- Closes the front of a robot drill's body and carries its gearmotor and spindle nose.
- Datum: spindle axis, and the body's front end.
- Body: box section, 82 mm wide and 92 mm high inside, walls 5 mm. The plate sits inside, flush with the end.
- Gearmotor, behind: pilot 60 mm across, 3 mm high; four M5 threads on an 80 mm circle, at 45° to the sides.
- Nose, in front: pilot 60 mm across, 4 mm long; four M5 screws on the same circle, 30 mm long, under a flange 8 mm thick. The gearmotor takes up to 12 mm of them.
- Nose and gearmotor must be in line.
- Loads: 150 N of thrust, 12 N m of peak torque, a 2.2 kg gearmotor, and a chuck and bit of 2.8 kg in front.
- Ten a year.

Nose and gearmotor have to line up, so both pilots enter one 60 mm bore, cut in a single pass. Their 3 and 4 mm leave 5 mm free between them in a 12 mm plate.

The same thickness suits the screws. An M5 × 30 passes 8 mm of flange and 12 mm of plate, and has 10 mm left for the gearmotor's thread. So four screws clamp nose, plate and motor together, and the plate needs only 5.5 mm clearance holes.

The plate is 81.6 × 91.6 mm, 0.2 mm clear of the box on every side, because drawn section varies. Four M4 threads in its edges, two on each side, hold it in the body. They lie 38 mm above and below the axis, outside the M5 holes. At 12 N m each carries only about 54 N.

Those loads need nothing stronger than 6061 plate. It is milled to shape, and the edges are tapped in a jig.

The model, in build123d:

```python
"""Drill bulkhead. x runs forward along the spindle, whose axis lies at y = 0, z = 89; the body's front end is at x = 95."""

import math
from collections import namedtuple
from build123d import *

RAW = 0.2  # play on each side against box section as it is drawn
SPINDLE_Z = 89
BODY_X = (-78, 95)
BODY_W = 92
BODY_H = 102
BODY_WALL = 5
NOSE_STEPS = [(45, 8), (32, 39), (34, 71), (26.5, 92)]  # radius, and where it ends
BULKHEAD = 12
GEARMOTOR_PILOT_R = 30
GEARMOTOR_BOLT_R = 40
FLIP = Rot(180, 0, 0)
PITCH = {3: 0.5, 4: 0.7, 5: 0.8, 6: 1, 8: 1.25, 10: 1, 18: 2.5}  # M10 is a fine thread
POINT = 0.3  # a drill's point, in diameters
Holes = namedtuple("Holes", "name spots d depth kind blind head sink", defaults=("clear", False, None, 0))


def evenly(count, first=0):
    return [first + 360 * k / count for k in range(count)]


def polar(r, angle):
    return r * math.cos(math.radians(angle)), r * math.sin(math.radians(angle))


def circle_of(r, z, angles, down=False):
    """Spots on a bolt circle."""
    return [Pos(*polar(r, a), z) * (FLIP if down else Pos()) for a in angles]


def side_spots(points, half):
    """Spots at (x, z) on two opposite sides."""
    return [Pos(x, side * half, z) * Rot(-90 * side, 0, 0) for side in (-1, 1) for x, z in points]


def chamfered(profile):
    """The corners of a profile; a third number chamfers that corner."""
    corners = []
    for before, here, after in zip(profile[-1:] + profile, profile, profile[1:] + profile):
        if len(here) == 2:
            corners.append(tuple(here))
            continue
        for other in (before, after):
            share = here[2] / math.dist(here[:2], other[:2])
            corners.append(tuple(h + (o - h) * share for h, o in zip(here[:2], other)))
    return corners


def half_section(profile):
    """The sketch of a turned profile of (radius, z)."""
    with BuildSketch(Plane.XZ) as sketch:
        with BuildLine():
            Polyline(*chamfered(profile), close=True)
        make_face()
    return sketch.sketch


def pilot_of(holes):
    """Diameter and depth of the drill that goes first."""
    if holes.kind == "tap":
        return round(holes.d - PITCH[holes.d] + 0.01, 1), holes.depth + 3 * PITCH[holes.d]
    return (round(holes.d - 0.2, 1), holes.depth + 1) if holes.kind == "ream" else (holes.d, holes.depth)


def drill(*sets, above=0.2):
    """Cuts sets of holes in the piece that is being built."""
    for holes in sets:
        r, (pilot, deep) = holes.d / 2, pilot_of(holes)
        mouth = [(holes.head[0] / 2, above), (holes.head[0] / 2, -holes.head[1]), (r, -holes.head[1])] if holes.head else [(r, above)]
        if holes.sink:
            mouth = [(r + holes.sink + above, above), (r, -holes.sink)]
        end = [(0, -holes.depth)]
        if holes.blind:
            end = [(pilot / 2, -holes.depth), (pilot / 2, -deep)] * (deep > holes.depth) + [(0, -deep - POINT * pilot)]
        tool = Solid.revolve(half_section([(0, above), *mouth, (r, -holes.depth), *end]).face(), 360, Axis.Z)
        with Locations(*holes.spots):
            add(tool, mode=Mode.SUBTRACT)


ON_SPINDLE = Pos(BODY_X[1], 0, SPINDLE_Z) * Rot(0, 90, 0)  # z runs out along the spindle from the body's face
BULKHEAD_BOLTS = [(BODY_X[1] - BULKHEAD / 2, SPINDLE_Z + z) for z in (-38, 38)]
PLUG_W, PLUG_H = BODY_W - 2 * (BODY_WALL + RAW), BODY_H - 2 * (BODY_WALL + RAW)
NOSE_SCREWS = Holes("GEARMOTOR SCREWS", circle_of(GEARMOTOR_BOLT_R, 0, evenly(4, 45), down=True), 5.5, NOSE_STEPS[0][1])
BULKHEAD_HOLES = [Holes("GEARMOTOR SCREWS", [ON_SPINDLE * s * FLIP for s in NOSE_SCREWS.spots], 5.5, BULKHEAD), Holes("BODY SCREWS", side_spots(BULKHEAD_BOLTS, PLUG_W / 2), 4, 8.5, "tap", True)]
x = BODY_X[1] - BULKHEAD
thickness = BULKHEAD
holes = BULKHEAD_HOLES
bore = GEARMOTOR_PILOT_R

with BuildPart() as plate:
    with BuildSketch(Plane.YZ.offset(x)), Locations((0, SPINDLE_Z)):
        RectangleRounded(PLUG_W, PLUG_H, 2)
        if bore:
            Circle(bore, mode=Mode.SUBTRACT)
    extrude(amount=thickness)
    drill(*holes)

result = plate.part
```
